This is the still half of a hinged clamp that holds glass necks of 10 to 50 mm on a laboratory stand.

Datum: x from the rear end, y down from the plane where the halves meet.
- Steel shaft, 6.35 mm in diameter, its axis at y = 4.8, held for good from x = 0 to 20.
- Hinge rivet, 3 mm, across the part at x = 8, y = 0. The other half straddles this one, with 10.2 mm between its sides.
- An M4 bolt passes at x = 33. Its square neck is 4 mm across and must not turn; its ball head bears from outside and swivels by 27 degrees about a cross axis at y = 13.6.
- Bolt pull 375 N; glass pushes back with 155 N at x = 68.5.
- A rubber liner is glued in there, 24 mm high, with a V-shaped back: 40 degree flanks, 11 mm deep.
- Splashes and ethanol. 60,000 a year.

A pressed channel suits this lever: stiff, light and quick to make at 60,000 a year. I use 1.52 mm S355, chrome plated after welding.

The arm is 9.6 mm wide, so it fits inside the other half, and its 6.6 mm inner width centres the shaft for welding. Rounded ears carry the rivet at the meeting plane.

The worst bending is at the bolt: 155 N x 35.5 mm = 5.5 N m. Counting only the two flanges, 8.1 mm high there, gives 5500 / 33 = 165 MPa, under half of yield.

The bolt passes through a 9 x 4.2 mm slot, narrow enough to key its neck and long enough for it to lean. A round notch of 5 mm radius, 0.9 mm deep, crosses the back as the ball head's seat.

In front, the channel opens into a V pad 24.5 mm high that matches the liner. Two raised beads stiffen it. Behind the pad the flanges dip by 4.3 mm, to clear a wide neck.

The model, in build123d:

```python
"""Fixed jaw. x is the brief's; y points up here, so what the brief puts at y = 13.6 lies at -13.6. z = 0 is the middle of the width."""

from math import cos, radians, sin, tan
from build123d import *

UP = (Align.CENTER, Align.CENTER, Align.MIN)
JAW_T, ARM_W, ARM_R, WEB, RIM = 1.52, 9.6, 2.8, 9.5, 0.5
TAIL_W, TAIL_L, FLARE_L = 13.2, 14.5, 8  # the moving jaw's tail straddles the fixed jaw
THROAT_X, THROAT_L, THROAT_H, THROAT_SLOPE = 46, 22, 4.3, 18  # the flanges fall away to clear a wide neck
PAD_X, PAD_H, PAD_DEPTH, PAD_SLOPE, PAD_R, PAD_LIP, PAD_HEEL = 68.5, 24.5, 13, 40, 4.3, 15, 8.6
BEAD_Z, BEAD_X, BEAD_R, BEAD_H = 8.3, 6, 2.4, 0.6
PIVOT_X = 8
RIVET_HOLE = 3.1
EAR_R = 4.8
EAR_SLOPE = 70
BOLT_X = 33
CRADLE_R = 5
CRADLE_DEPTH = 0.9
SWIVEL = WEB + CRADLE_R - CRADLE_DEPTH
SLOT_X, SLOT_L, SLOT_W, SLOT_R = BOLT_X - 1, 9, 4.2, 0.8


def pad_point(x, under):
    """A place on the pad's V, x from its crease and so far under its outer face."""
    return PAD_X + x, abs(x) * tan(radians(PAD_SLOPE)) + under / cos(radians(PAD_SLOPE)) - PAD_DEPTH


def channel(tail_w, inset):
    """A flask jaw's arm, which may widen toward its tail."""
    arm, tail = ARM_W / 2 - inset, tail_w / 2 - inset
    flare = [(TAIL_L + FLARE_L, arm), (TAIL_L, tail)] if tail > arm else []
    with BuildPart() as part:
        with BuildSketch(Plane.XZ.offset(WEB - inset)) as plan:
            Polygon((-5, 0), (PAD_X, 0), (PAD_X, arm), *flare, (-5, tail), align=None)
            if flare:
                fillet(plan.vertices().filter_by_position(Axis.X, 0, BOLT_X), FLARE_L)
            mirror(about=Plane.XZ)
        extrude(amount=-2 * WEB)
        fillet(part.edges().group_by(Axis.Y)[0].filter_by(Axis.Z, reverse=True), ARM_R - inset)
    return part.part


def jaw_form(tail_w, inset):
    """All that lies inside a flask jaw's outer face (inset 0) or inner face: a channel that runs into a beaded V."""
    lip = inset - RIM - JAW_T
    foot = (lip - pad_point(0, inset)[1]) / tan(radians(PAD_SLOPE))
    with BuildPart() as form:
        with BuildSketch() as pad:
            start = pad_point(-30, inset)
            Polygon(start, pad_point(0, inset), (PAD_X + foot, lip), (PAD_X + 25, lip), (PAD_X + 25, start[1]), align=None)
            fillet(pad.vertices().sort_by(Axis.X)[2], 1.5 + inset)
            fillet(pad.vertices().sort_by(Axis.Y)[0], PAD_R - inset)
        extrude(amount=PAD_H, both=True)
        add(channel(tail_w, inset))
        fillet(form.edges(Select.NEW).filter_by_position(Axis.Y, -WEB - 1, 5), 1.2 + inset)
        with BuildLine() as path:
            FilletPolyline(*[pad_point(x, BEAD_R - BEAD_H) for x in (-BEAD_X, 0, BEAD_X)], radius=PAD_R - 1.5)
        bead = round_ended(path.wire(), 2 * (BEAD_R - inset), (0, 1))
        with Locations((0, 0, -BEAD_Z), (0, 0, BEAD_Z)):
            add(bead)
    return form.part


def round_ended(path, d, ends=(1,)):
    """A round bar along a path, domed at the given ends."""
    with BuildPart() as part:
        with BuildSketch(Plane(path @ 0, (0, 0, 1), path % 0)):
            Circle(d / 2)
        sweep(path=path)
        for end in ends:
            with Locations(Plane(path @ end, (0, 0, 1), (path % end) * (2 * end - 1))):
                Sphere(d / 2, arc_size1=0, align=UP)
    return part.part


tail_w = ARM_W

with BuildPart() as jaw:
    add(jaw_form(tail_w, 0))
    add(jaw_form(tail_w, JAW_T), mode=Mode.SUBTRACT)
    with BuildSketch():  # rim, throat and ears
        with Locations((0, -RIM)):
            Rectangle(2 * PAD_X, 2 * PAD_DEPTH, align=(Align.MIN, Align.MAX))
        with Locations((THROAT_X, -RIM)):
            Polygon((0, 0), (THROAT_H / tan(radians(THROAT_SLOPE)), -THROAT_H), (THROAT_L, -THROAT_H), (THROAT_L, 0), align=None, mode=Mode.SUBTRACT)
        with Locations((PIVOT_X, 0)):
            Circle(EAR_R)
        with Locations((PIVOT_X, EAR_R * cos(radians(EAR_SLOPE)))):
            Trapezoid(2 * (EAR_R * sin(radians(EAR_SLOPE)) + EAR_R / tan(radians(EAR_SLOPE))), EAR_R, EAR_SLOPE, align=(Align.CENTER, Align.MAX))
    extrude(amount=PAD_H, both=True, mode=Mode.INTERSECT)
    with BuildSketch(Plane.XZ) as outline:
        Polygon((0, 0), (PAD_X + PAD_LIP, 0), (PAD_X + PAD_LIP, PAD_H / 2), (PAD_X - PAD_HEEL, PAD_H / 2), (PAD_X - PAD_HEEL, TAIL_W / 2 + 1), (0, TAIL_W / 2 + 1), align=None)
        fillet(outline.vertices().group_by(Axis.Y)[-1], 1.5)
        mirror(about=Plane.XZ)
        with Locations((SLOT_X, 0)):
            RectangleRounded(SLOT_L, SLOT_W, SLOT_R, mode=Mode.SUBTRACT)
    extrude(amount=PAD_H, both=True, mode=Mode.INTERSECT)
    with Locations((PIVOT_X, 0)):
        Hole(RIVET_HOLE / 2)
    with Locations((BOLT_X, -SWIVEL)):
        Hole(CRADLE_R)

result = jaw.part
```
